Power and data enter a robot through a steel plate screwed to the rear of its iron base. The joint between plate and base must keep out dust and splashing water (IP54).

- Datum: the middle of the plate.
- Plate: 130 mm wide, 126 mm high, corners of 8 mm, 4 mm thick, flat.
- Base: milled face with an opening of 98 × 100 mm, corners of 8 mm. Connector bodies and nuts fill it, so nothing may stand into it.
- Four M5 screws at (±57, ±54).
- The joint closes to a gap of 0.8 mm.
- The plate is taken off now and then for service, and the seal should survive that.
- Oil mist is likely.
- 1,000 a year.

Oil mist points to nitrile. A flat frame, cut from 1 mm sheet on a steel-rule die, is enough: closing to 0.8 mm squeezes it by a fifth. A cut gasket also comes off whole with the plate, which a bead of sealant would not.

The outline follows the plate, 130 × 126 mm, so the fitter can see that it lies right. The inside follows the opening exactly, 98 × 100 mm, and leaves the connectors free. That gives sides 16 mm wide and a top and bottom of 13 mm.

The four holes are 5.5 mm, for M5 screws. They sit in the corners, where the frame is widest, with more than 5 mm of rubber out to the edge, so they don't tear when the gasket is handled. The screws also hold it in place.

The part in FreeCAD (millimetres):

```python
"""Connector gasket."""

import FreeCAD as App
import Part
from FreeCAD import Vector

CLEAR = {3: 3.4, 4: 4.5, 5: 5.5, 6: 6.6, 8: 9, 10: 11}
GASKET = 1
PANEL_SIZE, REAR_OPENING = (130, 126, 8), (98, 100, 8)


def corners(length, width):
    return tuple((x * length / 2, y * width / 2) for x, y in ((-1, -1), (1, -1), (1, 1), (-1, 1)))


REAR_SCREWS = corners(114, 108)


def rounded(length, width, corner):
    """A plate of gasket thickness, its corners rounded."""
    plate = Part.makeBox(length, width, GASKET, Vector(-length / 2, -width / 2, 0))
    upright = [e for e in plate.Edges if e.BoundBox.ZLength > GASKET / 2]
    return plate.makeFillet(corner, upright)


outer = rounded(*PANEL_SIZE)
inner = rounded(*REAR_OPENING)
spots = REAR_SCREWS

holes = [Part.makeCylinder(CLEAR[5] / 2, GASKET, Vector(x, y, 0)) for x, y in spots]
sheet = outer.cut([inner] + holes)

result = sheet
Part.show(result)
```
